- Houses a measuring board whose charge amplifiers must be screened from an inverter in the same cabinet.
- It is fixed to the back of an upright front panel, 179 high. Room behind: 440 wide, 300 deep, 150 high.
- Board: 160 × 100, holes 150 × 90, on bought standoffs 12 high that press into 4.2 holes.
- All plugs leave at the board's rear edge. The sockets span about 130, rise 14 above the board and reach up to 21 past its edge.
- A separate steel lid drops in between the side walls, held by two M4 from each side, 160 apart and 12 below the rim.
- 30 a year; the board is fitted from above.

Screening calls for steel on every side, with one opening for the plugs. I fold a tray from 2 mm DC01: 300 × 240 and 60 high, with four walls. The relieved corners leave narrow slits. Its front wall lies flat on the panel and is welded there before both are coated. The lid's seats on the inside of the side walls are masked from the paint, because a lid that lies on paint isn't bonded to the tray and screens poorly.

The board sits at the back. Its rear edge stands 4 from the inside of the rear wall, so the longest sockets reach 15 past the outside, where plugs can be gripped. They pass one window of 146 × 24. It starts 9 above the tray's underside and leaves room round the sockets without opening the wall to its rim.

The side walls have 4.5 holes for the lid's screws. The floor has the four 4.2 holes for the standoffs and is otherwise closed.

The part in build123d (millimetres):

```python
"""Unit chassis."""

from build123d import *

X = (1, 0, 0)
Y = (0, 1, 0)
Z = (0, 0, 1)
NX = (-1, 0, 0)
BOTH = (-1, 1)
CUT = Mode.SUBTRACT
CLEAR = {3: 3.4, 4: 4.5, 5: 5.5, 6: 6.6, 8: 9, 10: 11, 12: 13.5, 16: 17.5, 20: 22}  # clearance holes, ISO 273
CAB_T = 2
UNIT = (300, 240, 60)
UNIT_WINDOW = (146, 24)
UNIT_LID_SCREWS = [(s * 80, UNIT[2] - 12) for s in BOTH]
BOARD_HOLES = (150, 90)
BOARD_Y = 64
BOARD_Z = 12
BOARD_POSTS = [(a * BOARD_HOLES[0] / 2, BOARD_Y + b * BOARD_HOLES[1] / 2) for a in BOTH for b in BOTH]


def on(at, way=Z, x_dir=None):
    """A place whose z points along way."""
    return Plane(origin=at, z_dir=way, x_dir=x_dir or (Y if way in (X, NX) else X)).location


def boss(points, way, d, length, mode=Mode.ADD):
    with Locations(*[on(p, way) for p in points]):
        Cylinder(d / 2, length, align=(Align.CENTER, Align.CENTER, Align.MIN), mode=mode)


def drill(points, way, d, depth):
    boss(points, way, d, depth, CUT)


def prism(plane, points, length, mode=Mode.ADD, taper=0):
    """Extrudes an outline of (u, v) or (u, v, corner radius) along the plane's normal."""
    with BuildSketch(plane) as outline:
        with BuildLine():
            Polyline([p[:2] for p in points], close=True)
        make_face()
        for u, v, radius in (p for p in points if len(p) == 3):
            fillet(outline.vertices().sort_by_distance((u, v, 0))[0], radius)
    extrude(outline.sketch, length, dir=plane.z_dir, taper=taper, mode=mode)


def pad(plane, places, size, radius, length, mode=Mode.ADD):
    """Extrudes rectangles with round corners; a radius of half the width gives slots."""
    with BuildSketch(plane) as outline:
        with Locations(*places):
            if 2 * radius >= min(size):
                SlotOverall(max(size), min(size), rotation=90 * (size[1] > size[0]))
            else:
                RectangleRounded(*size, radius)
    extrude(outline.sketch, length, dir=plane.z_dir, mode=mode)


def folded(plane, points, t, length):
    """Sheet bent at right angles, inside radius t. The points follow one face; the metal lies to their left."""
    ways = [(Vector(b) - Vector(a)).normalized() for a, b in zip(points, points[1:])]
    lefts = [Vector(-w.Y, w.X) * t for w in ways]
    near, far = [points[0]], [tuple(Vector(points[0]) + lefts[0])[:2]]
    for k, p in enumerate(points[1:-1]):
        outside = ways[k].cross(ways[k + 1]).Z > 0
        near.append((*p, 2 * t if outside else t))
        far.append((*tuple(Vector(p) + lefts[k] + lefts[k + 1])[:2], t if outside else 2 * t))
    prism(plane, [*near, points[-1], tuple(Vector(points[-1]) + lefts[-1])[:2], *far[::-1]], length)


def tray(w, h, deep, t):
    """A sheet on z = 0 with four flanges folded up and relieved corners."""
    relief = 2 * t + 0.5
    folded(Plane.XZ.offset(relief - h / 2), [(-w / 2, deep), (-w / 2, 0), (w / 2, 0), (w / 2, deep)], t, h - 2 * relief)
    folded(Plane.YZ.offset(relief - w / 2), [(-h / 2, deep), (-h / 2, 0), (h / 2, 0), (h / 2, deep)], t, w - 2 * relief)


with BuildPart() as chassis:
    tray(*UNIT, CAB_T)
    drill([(x, y, 0) for x, y in BOARD_POSTS], Z, 4.2, CAB_T)
    pad(Plane.XZ.offset(-UNIT[1] / 2), [(0, BOARD_Z + 9)], UNIT_WINDOW, 3, CAB_T, CUT)
    drill([(-UNIT[0] / 2, y, z) for y, z in UNIT_LID_SCREWS], X, CLEAR[4], UNIT[0])

result = chassis.part
```
